An outdoor padlock's metal body needs a lower jacket that keeps it from scratching paint, goes on from below and stays on by itself. Heights are from the body's underside: the body is a rounded kite in plan, 43.6 by 23 mm at 40.6 mm and tapering 0.5° downward, with a 0.6 mm deep groove from 38 to 40 mm; above 40.6 mm a cap takes over, whose skirt leaves a space 0.7 mm thick and 2.1 mm high against the body, and whose front tongue, 16.4 mm wide 10 mm ahead of the wheels' axis and widening inward by 25° a side, reaches down to 29.8 mm. Four 21.8 mm number wheels between 4.5 and 28.3 mm must be seen and turned from the front, and a 17 mm button, reaching 6 mm below the underside, travels 4.9 mm up; 100,000 a year, for rain and salt air.

The cover must be soft against paint and stretch over the body, so it is injection moulded in TPE, with a wall of 1.4 mm. A bead inside, about 0.5 mm high, snaps into the body's groove. Its upper face is a slim lead-in for the push from below, and its lower face slopes at 45° so that the moulding strips off the core.

At the top a lip 0.7 mm thick goes up under the cap's skirt and sheds rain. The front gap has dovetailed edges with 0.1 mm of room, which hold the cap's tongue in. The window is 19 mm wide, with a sill that slopes outward. A boss round the button leaves it 0.3 mm of room all round. Sunk panels, 0.4 mm deep, give grip at both ends. Side slides form the panels and the window.

The part in FreeCAD (millimetres):

```python
"""Cover. z = 0 is the button's lowest point, 6 mm below the body's underside; the wheels' axis is x = y = 0, and the front faces -x."""

import FreeCAD as App
import Part
from FreeCAD import Vector
from math import cos, pi, radians, sin, tan

TOP, SEAM, BOTTOM = 56, 46.6, 4.6
END_R, EDGE_R, FRONT_R, FRONT_FLANK = 7.9, 1.5, 20, 14  # a flank is the slant of the straight sides, in degrees
BACK_R, BACK_FLANK = 18, 27
WALL = 1.4
SEAM_GAP = 0.1
SUNK = 0.4
WINDOW_W, WINDOW_LOW, WINDOW_HIGH, SILL, TONGUE_W = 19, 8.2, 35.8, 1.3, 16.4
PANEL = [(11, 23.3), (20.5, 14.2), (25, 14.2), (25, 45.6), (20.5, 45.6), (11, 36.8)]  # y, z
BADGE_W = 9.4
COVER_BADGE = 7.2
BOSS_D, BOSS_TIP_D, BOSS_LOW = 20.4, 19, 2.8
BEAD_H = 2
BEAD_SLOPE = 25
BEAD_RELEASE = 45
COVER_BEAD = 44
LIP_H, TONGUE_X, DOVETAIL = 2, -10, 25  # the cap's skirt holds the cover's lip, and the cover holds the tongue's edges
DRAFT = 0.5
LEG = 15.3
BUTTON_D = 17
FIT, PLAY, ROOM = 0.1, 0.15, 0.3  # gaps: sliding, loose and clear
FAR = 16  # outside the lock, along x


def outline(inset, z):
    """The jacket's plan at height z, set in by inset: four arcs joined by straight flanks."""
    a, b = radians(FRONT_FLANK), radians(BACK_FLANK)
    front_x = (FRONT_R - END_R - LEG * sin(a)) / cos(a)
    back_x = -(BACK_R - END_R - LEG * sin(b)) / cos(b)
    arcs = [
        Part.ArcOfCircle(Part.Circle(Vector(x, y, z), Vector(0, 0, 1), r - inset), start, end)
        for x, y, r, start, end in (
            (back_x, 0, BACK_R, -b, b),
            (0, LEG, END_R, b, pi - a),
            (front_x, 0, FRONT_R, pi - a, pi + a),
            (0, -LEG, END_R, pi + a, 2 * pi - b),
        )
    ]
    edges = []
    for arc, following in zip(arcs, arcs[1:] + arcs[:1]):
        edges.append(arc.toShape())
        edges.append(Part.LineSegment(arc.EndPoint, following.StartPoint).toShape())
    return Part.Wire(edges)


def prism(inset, z0, z1, taper=0):
    """The jacket's plan, set in by inset, from z0 to z1; it narrows toward z1 by taper."""
    start = outline(inset, z0)
    if not taper:
        return Part.Face(start).extrude(Vector(0, 0, z1 - z0))
    end = outline(inset + abs(z1 - z0) * tan(radians(taper)), z1)
    return Part.makeLoft([start, end], True, True)


def sunk(corners, floor, both=False):
    """What a panel with these (y, z) corners takes off the jacket's front, or both faces, down to the solid floor."""
    points = [Vector(-FAR, y, z) for y, z in corners]
    face = Part.Face(Part.makePolygon(points + points[:1]))
    return face.extrude(Vector(2 * FAR if both else FAR, 0, 0)).cut(floor)


def badge(z, edge):
    """Corners of a trapezium that widens at 45 degrees from z to the jacket's edge."""
    wide = BADGE_W / 2 + abs(edge - z)
    return [(-BADGE_W / 2, z), (BADGE_W / 2, z), (wide, edge), (-wide, edge)]


def bead(catch, lead):
    """A snap bead round the inside of the jacket. Its face at catch slopes enough to strip off the core."""
    return (
        prism(WALL - SUNK, lead, catch)
        .cut(prism(WALL - PLAY, lead, catch, BEAD_SLOPE))
        .cut(prism(WALL - PLAY, catch, lead, BEAD_RELEASE))
    )


def tongue(gap=0):
    """The room of the cap's tongue, a dovetail that widens inward."""
    top = SEAM + LIP_H + FIT
    narrowing = (top - WINDOW_HIGH) * tan(radians(DRAFT)) / cos(radians(DOVETAIL))
    sections = []
    for z, less in ((top, 0), (WINDOW_HIGH, narrowing)):  # it narrows downward
        outer, inner = (TONGUE_W / 2 + gap - less + (x - TONGUE_X) * tan(radians(DOVETAIL)) for x in (-FAR, 0))
        points = [Vector(-FAR, -outer, z), Vector(0, -inner, z), Vector(0, inner, z), Vector(-FAR, outer, z)]
        sections.append(Part.makePolygon(points + points[:1]))
    return Part.makeLoft(sections, True, True)


def cover_room():
    """The inside of the cover, with the bore for the button and the gap for the cap's tongue."""
    bore_r = BUTTON_D / 2 + ROOM
    bore = Part.makeCone(bore_r, bore_r + FIT, BOTTOM + 2 * WALL - BOSS_LOW, Vector(0, 0, BOSS_LOW))
    return (
        prism(WALL, SEAM, BOTTOM + WALL, DRAFT)
        .fuse(prism(WALL, SEAM, SEAM + LIP_H + FIT))
        .cut(bead(COVER_BEAD, COVER_BEAD + BEAD_H))
        .fuse(tongue(SEAM_GAP))
        .fuse(bore)
    )


cover = prism(0, BOTTOM, SEAM - SEAM_GAP)
cover = cover.makeFillet(EDGE_R, [e for e in cover.Edges if e.BoundBox.ZMax < BOTTOM + 1])
floor = prism(SUNK, 0, TOP)
for way in (1, -1):  # grip panels round both ends
    cover = cover.cut(sunk([(way * y, z) for y, z in PANEL], floor, both=True))
cover = cover.cut(sunk(badge(COVER_BADGE, BOTTOM), floor))
boss = Part.makeCone(BOSS_TIP_D / 2, BOSS_D / 2, BOTTOM - BOSS_LOW, Vector(0, 0, BOSS_LOW))
boss = boss.fuse(Part.makeCylinder(BOSS_D / 2, WALL / 2, Vector(0, 0, BOTTOM)))
cover = cover.fuse(boss)
cover = cover.fuse(prism(WALL / 2, SEAM - SEAM_GAP, SEAM + LIP_H))  # lip under the cap's skirt
cover = cover.cut(cover_room())

# window with its sloping sill
window = Part.makeBox(FAR, WINDOW_W, WINDOW_HIGH - WINDOW_LOW, Vector(-FAR, -WINDOW_W / 2, WINDOW_LOW))
window = window.cut(prism(-PLAY, WINDOW_LOW, WINDOW_LOW + SILL, 45))
cover = cover.cut(window)

result = cover.removeSplitter()
Part.show(result)
```
